A small shaft has to take belt drive into the grease-filled wrist of a robot. All distances run outward along the shaft's axis from the wrist's centre.

- 9.5 to 30: mitre gear, bore 10 with a 3 mm keyway, and an M4 set screw at 22, a quarter turn from the keyway. Its back may rest on the bearing.
- 30 to 35 and 51 to 56: ball bearings 10 x 19 x 5. Their outer rings slide in the housing, up to its shoulders at 35 and 51.
- 56.5 to 61.5: lip seal for a 12 mm shaft.
- 64.5 to 77.2: belt pulley, bore 10 with a 3 mm keyway, and an M4 set screw at 70.85, in line with the gear's.

The pulley runs dry. Torque peaks at 3 N m, and the shaft turns at up to 4,300 rpm in both directions. Gear and pulley must come off for service. Sixty a year are needed.

Everything sits on one line and runs fast, so the shaft is turned from C45 bar, and its seats and the seal's track are ground. The track is first induction-hardened to at least 45 HRC, as the lip would groove soft C45.

One 12 mm collar, from 56 to 64.5, does three jobs: the outer bearing stops against it, the seal runs on it, and the pulley seats on its other end. Bearings and gear therefore go on from the inner end, the pulley from the outer one.

The bearing seat is 10.01 mm, a light press for the inner rings. The gear's and pulley's seats are 9.99, so both hubs slide on, and their set screws keep them in place. On plain seats the screws' points would raise burrs, and with 0.01 of play these would jam the hubs. So each screw bears on a milled flat, 0.5 deep and 6 long, centred at 22 and 70.85 on the model's +Y side. The burrs stay below the seat, and gear and pulley slide off for service.

Keys of 3 x 3 x 10 take the reversing torque. At 3 N m a key carries 600 N on about 8.4 mm² of hub, some 70 MPa. Their seats are milled 1.8 deep. The shaft starts at 10 and ends flush with the pulley, 67.2 mm long.

The model, in OpenSCAD:

```openscad
// Cross shaft.

$fn = 96;

PRESS_SMALL = 0.01;
SLIDE = 0.01;  // play of a bearing's other ring, and of keyed hubs
KEY_PROUD = 1.2;

WRIST_SHAFT_D = 10;
WRIST_KEY = 3;
WRIST_KEY_L = 10;
SMALL_BEARING = [10, 19, 5];
PULLEY_HUB = 6;
PULLEY_FACE = 10.3;
PULLEY_RIM = 1.2;
DRIVEN_L = PULLEY_FACE + 2 * PULLEY_RIM;
MITRE_BACK = 30;
MITRE_KEY_Z = 22;
FORK_OUT = 58;
JOURNAL = WRIST_SHAFT_D + PRESS_SMALL;
HUB_SEAT = WRIST_SHAFT_D - SLIDE;
CROSS_SEAL = [12, 22, 5];
CROSS_BEARING_Y = FORK_OUT - 7;
CROSS_SHOULDER = CROSS_BEARING_Y + SMALL_BEARING[2];
PULLEY_Y = FORK_OUT + 0.5;
DRIVEN_Y = PULLEY_Y + PULLEY_HUB;
PULLEY_KEY_Z = DRIVEN_Y + DRIVEN_L / 2;
CROSS_END = DRIVEN_Y + DRIVEN_L;

// corners (diameter, z), with z rising
GEAR_END = [[WRIST_SHAFT_D - 1, 10], [HUB_SEAT, 10.5], [HUB_SEAT, MITRE_BACK]];
CROSS_SHAFT = concat(GEAR_END, [
    [JOURNAL, MITRE_BACK],
    [JOURNAL, CROSS_SHOULDER],
    [CROSS_SEAL[0], CROSS_SHOULDER],
    [CROSS_SEAL[0], DRIVEN_Y - 1],
    [CROSS_SEAL[0] - 0.8, DRIVEN_Y],
    [HUB_SEAT, DRIVEN_Y],
    [HUB_SEAT, CROSS_END - 0.5],
    [WRIST_SHAFT_D - 1, CROSS_END]
]);

// The solid of a turned piece, from its outside.
module turned(outside) {
    rotate_extrude()
        polygon(concat(
            [for (c = outside) [c[0] / 2, c[1]]],
            [[0, outside[len(outside) - 1][1]], [0, outside[0][1]]]
        ));
}

module key_seat(z, r = 1.4) {
    translate([WRIST_SHAFT_D / 2 + KEY_PROUD - WRIST_KEY, 0, z])
        rotate([90, 0, 90])
            linear_extrude(height = 2)
                offset(r = r) offset(delta = -r)
                    square([WRIST_KEY, WRIST_KEY_L], center = true);
}

// keeps a set screw's burrs below the seat
module screw_flat(z) {
    translate([-WRIST_SHAFT_D / 2, HUB_SEAT / 2 - 0.5, z - 3])
        cube([WRIST_SHAFT_D, 2, 6]);
}

difference() {
    turned(CROSS_SHAFT);
    for (z = [MITRE_KEY_Z, PULLEY_KEY_Z]) {
        key_seat(z);
        screw_flat(z);
    }
}
```
